Two axes of a camera head share one kind of worm drive, so 300 brackets a year must hold a worm, its bearings and its motor on a flat face 24 mm below the worm's axis. Along that axis, from the worm's middle, a 22 × 7 bearing sits at −31 to −24, a 15 × 5 bearing at 16 to 21 with a 0.15 shim behind it, and the motor's face at 43 (42 mm square, pilot 22, M3 holes 31 mm apart). The worm is 20 mm across and goes in endwise. Its wheel, 37.4 mm in radius over the teeth, has its axis 45.06 mm to one side: the plus side in the pan drive, the minus side in the tilt drive. In the pan drive a round boss, 62 mm across and 18 mm high, stands on the flat face about the wheel's axis. M4 screws lie at (0, −38) and (±15.5, 30), and 3 mm dowels at (10, −17) and (−10, 34), given as sideways, along. The worm pushes 280 N either way, inside a sealed housing.

Three walls on a 5 mm foot carry the two bearings and the motor. All are milled from one bar of 6061-T6, and both bearing seats are bored in line in one set-up; a worm that runs askew would wear its wheel.

The larger seat goes right through its 9 mm wall, and at 22 mm it lets the 20 mm worm pass. Two M3 threads beside it take a retainer against the outward push. The smaller seat ends on a shoulder, where the shim takes up the end float and the inward push lands.

The wheel shapes the walls. At 13.5 mm from the worm's axis its rim reaches 20 mm along, and would cut into a wall that starts at 15. So that wall is only 10.5 mm wide on each side, where the rim ends at 14.3. The foot is 27 mm wide beside the boss, and clears it by 0.56 mm. Two dowels in the foot fix the distance between worm and wheel; the screws only clamp.

CAD program (build123d, mm):

```python
"""Worm bracket. z is the worm's axis; the worm goes in through the larger bearing seat. Two dowels in its foot fix the centre distance."""

from math import cos, radians, sin, sqrt
from build123d import *

UP = (0, 0, 1)
DOWN = (0, 0, -1)
BACK = (0, 1, 0)
SIDES = (1, -1)
HANGING = (Align.CENTER, Align.CENTER, Align.MAX)
CLEAR = {2: 2.4, 3: 3.4, 4: 4.5, 5: 5.5, 6: 6.6}  # ISO 273, medium
SMALL_PIN = 3
TIGHT = 0.01
LEAD_IN = 0.5
WORM_HEIGHT = 24
STEPPER_Z = 43
STEPPER_W = 42
STEPPER_HOLES = 31


def at(point, way=UP, x=None):
    """A place whose z points along way: out of the work, for a hole or a screw."""
    return Plane(point, x_dir=x, z_dir=way).location


def polar(r, angle):
    return r * cos(radians(angle)), r * sin(radians(angle))


def circle(d, count, z=0, start=0, way=UP):
    return [at((*polar(d / 2, start + 360 * k / count), z), way) for k in range(count)]


def sunk(places, depth):
    return [p * Pos(0, 0, -depth) for p in places]


DRIVE_HOLES = [at((x, -WORM_HEIGHT, z), BACK) for x, z in ((0, -38), (-15.5, 30), (15.5, 30))]
DRIVE_PINS = [at((x, -WORM_HEIGHT, z), BACK) for x, z in ((10, -17), (-10, 34))]
STEPPER_SCREWS = circle(STEPPER_HOLES * sqrt(2), 4, STEPPER_Z - 5, 45, DOWN)
RETAINER_HOLES = [at((s * 10, s * 10, -31), DOWN) for s in SIDES]


def mirrored(half):
    """A whole outline from its half at +x."""
    return [*half, *((-x, y) for x, y in reversed(half))]


def corners_at(sketch, *points):
    return [sketch.vertices().sort_by_distance((*p, 0))[0] for p in points]


def drill(places, d, depth):
    with Locations(places):
        Cylinder(d / 2, depth, align=HANGING, mode=Mode.SUBTRACT)


def bore(places, d, depth):
    """A seat with a lead-in."""
    drill(places, d, depth)
    with Locations(places):
        Cone(d / 2, d / 2 + LEAD_IN, LEAD_IN, align=HANGING, mode=Mode.SUBTRACT)


floor = Plane.XZ.offset(WORM_HEIGHT)
with BuildPart() as bracket:
    with BuildSketch(floor) as base:
        Polygon(*mirrored([(4.5, -43), (4.5, -31), (13.5, -31), (13.5, 15), (STEPPER_W / 2, 25), (STEPPER_W / 2, STEPPER_Z)]), align=None)
        fillet(corners_at(base, *mirrored([(4.5, -31), (13.5, 15)])), 7)
    extrude(amount=-5)
    for half, z, thick in ((13.5, -31, 9), (10.5, 15, 8), (STEPPER_W / 2, STEPPER_Z - 5, 5)):
        with Locations((0, -WORM_HEIGHT, z)):
            Box(2 * half, WORM_HEIGHT + half, thick, align=(Align.CENTER, Align.MIN, Align.MIN))
    bore([at((0, 0, -31), DOWN)], 22 - TIGHT, 9)
    drill([at((0, 0, 15), DOWN)], 15 - TIGHT, 6.15)
    drill([at((0, 0, 15), DOWN)], 12.5, 8)
    bore([at((0, 0, STEPPER_Z))], 22, 5)
    drill(STEPPER_SCREWS, CLEAR[3], 5)
    drill(sunk(DRIVE_HOLES, -5), CLEAR[4], 5)
    drill(sunk(DRIVE_PINS, -5), SMALL_PIN, 5)
    drill(RETAINER_HOLES, 3, 9)

result = bracket.part
```
